A mower's two front lifting levers are joined by a tube that rocks through 37 degrees on a fixed shaft. The same shaft must tie the machine's side plates together. Distances are from the machine's mid-plane, the same on both sides.

- Bushes in the tube: bore 20.06 mm, from 262.5 to 282.5 mm, with a flange out to 284 mm.
- Spacers: 25 mm in diameter with a 12.5 mm bore, from 284.5 mm to the side plates' inner faces at 326 mm.
- Side plates: 4 mm thick, with a 12.5 mm hole on the axis.
- Load: up to 1,100 N across each bush.
- The shaft doesn't turn. It goes in from one end, through both bushes.
- Rain and washing.
- Quantity: 400 a year.

Plain bushes want a smooth, round, accurate surface. Bright C45 bar of 20 mm has that as bought, so the diameter needs no turning.

The spacers fix the length at 569 mm, which leaves 0.5 mm beyond each bush flange. Each end is tapped M12, 26 mm deep: a bolt through side plate and spacer draws the three together, so the shaft becomes a cross tie and can't turn.

Taken as simply supported at the side plates, the shaft sees 1,100 N × 55.5 mm = 61 N·m. Its weakest section is the tapped end inside the bush, where a 12 mm hole leaves 684 mm³ of section modulus: 89 MPa.

Half-millimetre chamfers lead the shaft into the bushes. Zinc plating guards it against rust.

CAD program (FreeCAD, mm):

```python
"""Pivot shaft."""

import FreeCAD as App
import Part
from FreeCAD import Vector

SIDES = (-1, 1)  # left, right
TUBE_Y = 282.5
PIVOT_D = 20
BUSH_FLANGE = 1.5
LEAD_IN = 0.5
PIVOT_TAP = 26
PIVOT_DRILL = 32
SHAFT_Y = TUBE_Y + BUSH_FLANGE + 0.5
TAP_DRILL = {3: 2.5, 4: 3.3, 5: 4.2, 6: 5, 8: 6.8, 10: 8.5, 12: 10.2}


def at(point, axis=(0, 0, 1)):
    """A place whose z points along axis."""
    return App.Placement(Vector(*point), App.Rotation(Vector(0, 0, 1), Vector(*axis)))


def tapped(d, depth, drilled):
    """A tapped blind hole that goes down from z = 0, with the drill's point."""
    core = TAP_DRILL[d] / 2
    down = Vector(0, 0, -1)
    thread = Part.makeCylinder(d / 2, depth, Vector(0, 0, 0), down)
    drill = Part.makeCylinder(core, drilled, Vector(0, 0, 0), down)
    point = Part.makeCone(core, 0, 0.6 * core, Vector(0, 0, -drilled), down)
    return thread.fuse([drill, point]).removeSplitter()


part = Part.makeCylinder(PIVOT_D / 2, 2 * SHAFT_Y, Vector(0, 0, -SHAFT_Y))
part = part.makeChamfer(LEAD_IN, [e for e in part.Edges if isinstance(e.Curve, Part.Circle)])
for s in SIDES:
    hole = tapped(12, PIVOT_TAP, PIVOT_DRILL)
    part = part.cut(hole.transformed(at((0, 0, s * SHAFT_Y), (0, 0, s)).toMatrix()))

result = part
Part.show(result)
```
